Needed: the outer half of the silver shell on a show robot's right forearm, from the elbow to a turning joint. The datum is where the elbow's axis crosses the arm's centre line. The elbow's fork inside is 49 mm wide, with screw heads 1.7 mm proud of it. Below it hangs a 34 mm round servo with M2.5 threads on flats 16.4 mm from the centre: 43 and 59 mm down at 45° from the front, and 59 mm down at 135°, all toward the outside. The elbow bends 115°, and the upper arm's shell gives up half of the room for that. At its sides that shell is also cut away to 19 mm round the elbow's axis. The next shell starts 103 mm down and turns 80° each way. The given surface narrows from 60 to 48 mm wide. Hands touch it. Make 20 a year.

Bending by 115° leaves 65° between the two halves of the arm. I cut this shell back at the front along a plane 31.5° from its centre line; with the same on the upper arm, 2° stays free at full bend. Left bare, that cut would have a sharp edge of about 32° on the front wall, in the crook where hands reach in, and the elbow closes it to 2 mm from the upper arm's. So I round this edge to a 1 mm radius, for which the wall is just thick enough. The inner half and the upper arm's shell have the same edge, and I ask their designers for the same radius. A finger can still be squeezed there, so the elbow's servo must stay limited to its rated 1.5 N m, which is 28 N at the rounded edge, 54 mm from the axis. The lower edge ends 101.5 mm down, 1.5 mm from the turning shell.

The shell is sintered from nylon and painted silver, with a 2.2 mm wall. Three 8 mm posts reach in to the servo's flats. Each has a 2.9 mm hole with a 3 mm floor and a bore for the screw's head, so the servo's case carries the shell and the skin isn't strained. The edge toward the inner half stays 0.25 mm short of the middle.

A round cover, 35 mm across, hides the end of the elbow's axis. It starts 27.2 mm out, 1 mm clear of the fork's screw heads. Five short vents at the front and two slots at the side open the shell round the servo. The smaller button and the dimple are trim.

CAD program (CadQuery, mm):

```python
"""Forearm outer right."""

import math
import cadquery as cq

FOREARM_SEAM = 102
ELBOW_RANGE = 115
ARM_WALL = 2.2
SEAM = 0.25
FOREARM_TOP = ((-102, -24, 24, -25, 25.5, 2.1), (-70, -27, 27, -27.5, 28, 2.1), (-40, -29.5, 29.5, -29, 29, 2.3), (-15, -30, 30, -28, 28, 2.6), (18, -30, 30, -26, 26, 3))
DIMPLE = 1.1
CROOK_R = 1  # on the front wall's edge in the elbow's crook, where hands reach in
ROUND_S_D, ROUND_S_LONG = 34, 36
SCREW = 2.5
FLANK_HOLE = 10
FLAT_DEPTH = 0.6
POST_FLOOR = 3
FORK_REACH = 27
FORK_BASE = 6


def row_at(rows, z):
    """x0, x1, y0, y1 and fullness at z, on curves that never overshoot the rows."""
    k = min(max(sum(r[0] <= z for r in rows) - 1, 0), len(rows) - 2)
    step = rows[k + 1][0] - rows[k][0]
    t = (z - rows[k][0]) / step

    def rate(i, c):
        return (rows[i + 1][c] - rows[i][c]) / (rows[i + 1][0] - rows[i][0])

    def slope(i, c):
        p, q = rate(max(i - 1, 0), c), rate(min(i, len(rows) - 2), c)
        return 2 * p * q / (p + q) if p * q > 0 else 0

    if not 0 <= t <= 1:
        return [rows[k][c] + rate(k, c) * t * step for c in range(1, 6)]
    return [(1 - t) ** 2 * ((1 + 2 * t) * rows[k][c] + t * step * slope(k, c)) + t * t * ((3 - 2 * t) * rows[k + 1][c] + (t - 1) * step * slope(k + 1, c)) for c in range(1, 6)]


def point(form, angle, z, off=0):
    """The point of a form at an angle from its front, or of the surface that lies off outside it."""
    *sides, n = row_at(form, z)
    below, above = row_at(form, z - 6), row_at(form, z + 6)
    x0, x1, y0, y1 = (s + way * off * min(math.hypot(1, (b - a) / 12), 3) for s, a, b, way in zip(sides, below, above, (-1, 1, -1, 1)))
    u, v = math.sin(math.radians(angle)), math.cos(math.radians(angle))
    k = (abs(u) ** n + abs(v) ** n) ** (-1 / n)
    return cq.Vector((x0 + x1 + (x1 - x0) * k * u) / 2, (y0 + y1 - (y1 - y0) * k * v) / 2, z)


def spot(form, angle, z, off=0):
    """The tangent plane of a form, z outward and y up."""
    along = point(form, angle + 1, z) - point(form, angle - 1, z)
    up = point(form, angle, z + 2) - point(form, angle, z - 2)
    normal = along.cross(up).normalized()
    return cq.Plane(point(form, angle, z) + normal * off, along, normal)


def spread(a, b, step):
    count = max(3, math.ceil(abs(b - a) / step))
    return [a + (b - a) * k / count for k in range(count + 1)]


def lofted(form, z0, z1, off=0, step=12, around=24):
    """A form as a solid from z0 to z1."""
    wires = []
    for z in spread(z0, z1, step):
        points = [point(form, 173 + 360 * k / around, z, off) for k in range(around)]
        edge = cq.Edge.makeSpline(points, periodic=True, parameters=list(range(around + 1)))
        wires.append(cq.Wire.assembleEdges([edge]))
    return cq.Workplane(obj=cq.Solid.makeLoft(wires))


def polar(radius, angle):
    return radius * math.cos(math.radians(angle)), radius * math.sin(math.radians(angle))


def vent(form, start, end, width, low=-4, high=7):
    """The cutter of a round-ended slot between two points of a form."""
    a, b, middle = point(form, *start), point(form, *end), spot(form, (start[0] + end[0]) / 2, (start[1] + end[1]) / 2)
    along = (b - a) - middle.zDir * (b - a).dot(middle.zDir)
    plane = cq.Plane(middle.origin + middle.zDir * low, along, middle.zDir)
    return cq.Workplane(plane).slot2D(along.Length + width, width).extrude(high - low)


def turned(profile, plane):
    """A solid of revolution about the normal of a plane, from (radius, height) corners."""
    side = cq.Plane(plane.origin, plane.xDir, plane.yDir * -1)
    return cq.Workplane(side).polyline(profile).close().revolve(360, (0, 0), (0, 1))


def button(plane, d, high):
    """A round cover with a bevelled rim, a ring groove and a dished middle."""
    r = d / 2
    return turned([(0, 0), (r, 0), (r, high - 1.6), (r - 1.6, high), (0.68 * r, high), (0.62 * r, high - 1), (0.56 * r, high + 0.6), (0.36 * r, high + 0.6), (0.28 * r, high - 0.8), (0, high - 0.8)], plane)


def post_hole(seat, d=SCREW, floor=POST_FLOOR):
    """Clearance and counterbore of a screw that holds a shell's post down on a seat."""
    return turned([(0, -1), (d / 2 + 0.2, -1), (d / 2 + 0.2, floor), (d + 0.2, floor), (d + 0.2, 150), (0, 150)], seat)


FOREARM_TWIST_Z = -FORK_REACH - FORK_BASE - ROUND_S_LONG  # the front face of the twist servo


def flat_seat(angle, z):
    """A tapped flat on a round servo, at an angle from the link's front."""
    x, y = polar(1, angle - 90)
    r = ROUND_S_D / 2 - FLAT_DEPTH
    return cq.Plane((r * x, r * y, z), (0, 0, 1), (x, y, 0))


# Where the screws of the outer shell go into its frame
rear, front = FOREARM_TWIST_Z + ROUND_S_LONG - FLANK_HOLE, FOREARM_TWIST_Z + FLANK_HOLE
seats = [flat_seat(45, rear), flat_seat(135, front), flat_seat(45, front)]

# The link's shell before it is divided, with its posts
z0 = 0.5 - FOREARM_SEAM
room = lofted(FOREARM_TOP, z0 - 1, 3, -ARM_WALL)
for seat in seats:
    room = room.cut(cq.Workplane(seat).circle(SCREW + 1.5).extrude(30))
shell = lofted(FOREARM_TOP, z0, 2).cut(room)
shell = shell.union(button(spot(FOREARM_TOP, 88, -76, -1.5), 18, 5))
for seat in seats:
    shell = shell.cut(post_hole(seat))

# What the forearm gives up for the elbow to bend
y, z = polar(80, 90 + (178 - ELBOW_RANGE) / 2)
crook = (
    cq.Workplane("YZ")
    .polyline([(0, -0.5), (y, -z), (-80, 40), (45, 40), (45, -0.5)])
    .close()
    .extrude(40, both=True)
)
shell = shell.cut(crook)
shell = (
    shell.faces("%PLANE")
    .filter(lambda face: 0.2 < abs(face.normalAt().z) < 0.8)  # the only slanting one
    .edges()
    .sort(lambda edge: edge.Center().y)[1]  # the wall's inner edge, which the plane leaves sharp
    .fillet(CROOK_R)
)

for z in range(-55, -96, -10):
    shell = shell.cut(vent(FOREARM_TOP, (4, z), (14, z), 6.5))
for a, b in ((-30, -58), (-90, -104)):
    shell = shell.cut(vent(FOREARM_TOP, (96, a), (96, b), 4))
shell = shell.cut(vent(FOREARM_TOP, (50, -82), (42, -82), 6, -DIMPLE))

# round cover on the elbow's axis
shell = shell.union(button(cq.Plane((27.2, 0, 0), (0, 1, 0), (1, 0, 0)), 35, 6))

# What lies on the outer side of the seam
outer = cq.Workplane("YZ", origin=(SEAM, 0, 0)).rect(200, 300).extrude(60)
forearm_outer_left = shell.intersect(outer)

result = forearm_outer_left.mirror("YZ")
```
